- Closes the open top of the front post on a weight bench, where hands and shins pass.
- The post is steel tube, 80 x 40 mm outside with 12 mm corner radii. Its wall is 2 mm, so the bore is 76 x 36 mm.
- Datum: the post's sawn end. A locking pin 8 mm across passes through the post, its axis 20 mm below this end, in 8.3 mm holes.
- A bracket slides up and off the post over this end. It clears the post's sides by only 0.7 mm each, so nothing may stand out beyond the tube's outline.
- It carries no load, but must stay in when the post is knocked or the bracket rubs past.
- Bore size and coating thickness vary a little from post to post.
- Indoors, with sweat; 10,000 a year.

The plug must grip a bore that varies, so I make it of injection-moulded HDPE with ribs that crush as it goes in.

The head is 80 x 40 mm, the same outline as the tube, so the bracket slides past it. It is 3 mm thick with a 1 mm radius round its top edge.

The shank is 12 mm deep, which leaves almost 4 mm to the pin's hole. It starts 0.3 mm clear of the bore all round and tapers by 1°. Sixteen ribs do the gripping. Each is a cone that starts 0.3 mm clear at the tip and ends 0.3 mm tight under the head, so the plug enters by hand and tightens over the last few millimetres.

The shank is hollow, with a wall of 1.8 mm at the head and about 1.4 mm at the tip. This saves material, lets the wall give, and gives the core its draft.

The part in FreeCAD (millimetres):

```python
"""Post plug."""

import math

import FreeCAD as App
import Part
from FreeCAD import Vector

MAIN = (80, 40, 2, 12)
PLUG_WALL, PLUG_DEPTH, PLUG_RIB, PLUG_TIGHT = 1.6, 12, 1.2, 0.3

w, h, wall, r = MAIN
ribs = 16
head = 3
draft = PLUG_DEPTH * math.tan(math.radians(1))


def outline(inset, z=0):
    x, y = w / 2 - r, h / 2 - r
    c = r - inset
    up = Vector(0, 0, 1)
    return Part.Wire([
        Part.makeLine(Vector(-x - c, y, z), Vector(-x - c, -y, z)),
        Part.makeCircle(c, Vector(-x, -y, z), up, 180, 270),
        Part.makeLine(Vector(-x, -y - c, z), Vector(x, -y - c, z)),
        Part.makeCircle(c, Vector(x, -y, z), up, 270, 360),
        Part.makeLine(Vector(x + c, -y, z), Vector(x + c, y, z)),
        Part.makeCircle(c, Vector(x, y, z), up, 0, 90),
        Part.makeLine(Vector(x, y + c, z), Vector(-x, y + c, z)),
        Part.makeCircle(c, Vector(-x, y, z), up, 90, 180),
    ])


def point_along(wire, distance):
    for edge in wire.Edges:
        if distance < edge.Length:
            break
        distance -= edge.Length
    return edge.valueAt(edge.getParameterByLength(distance))


roots = outline(wall + PLUG_RIB - PLUG_TIGHT)
rib = Part.makeCone(PLUG_RIB / 2, PLUG_RIB, PLUG_DEPTH - 1, Vector(0, 0, 1 - PLUG_DEPTH))

# ribs come in pairs, half a turn apart
rib_set = []
for k in range(ribs // 2):
    placed = rib.translated(point_along(roots, k * roots.Length / ribs))
    rib_set += [placed, placed.rotated(Vector(0, 0, 0), Vector(0, 0, 1), 180)]

inset = wall + 0.3 + PLUG_WALL + 0.2
cavity = Part.makeLoft([outline(inset - draft, -PLUG_DEPTH), outline(inset)], True, True)

inset = wall + 0.3
body = Part.makeLoft([outline(inset + draft, -PLUG_DEPTH), outline(inset)], True, True)

cap = Part.Face(outline(0)).extrude(Vector(0, 0, head))
cap = cap.makeFillet(1, [e for e in cap.Edges if e.CenterOfMass.z > head - 1e-4])

part = body.multiFuse(rib_set + [cap]).cut(cavity)

# the floor of the cavity is the only face at z = 0 without a hole in it
floor = [f for f in part.Faces if abs(f.CenterOfMass.z) < 1e-4 and len(f.Wires) == 1][0]
result = part.makeFillet(0.4, floor.Edges)

Part.show(result)
```
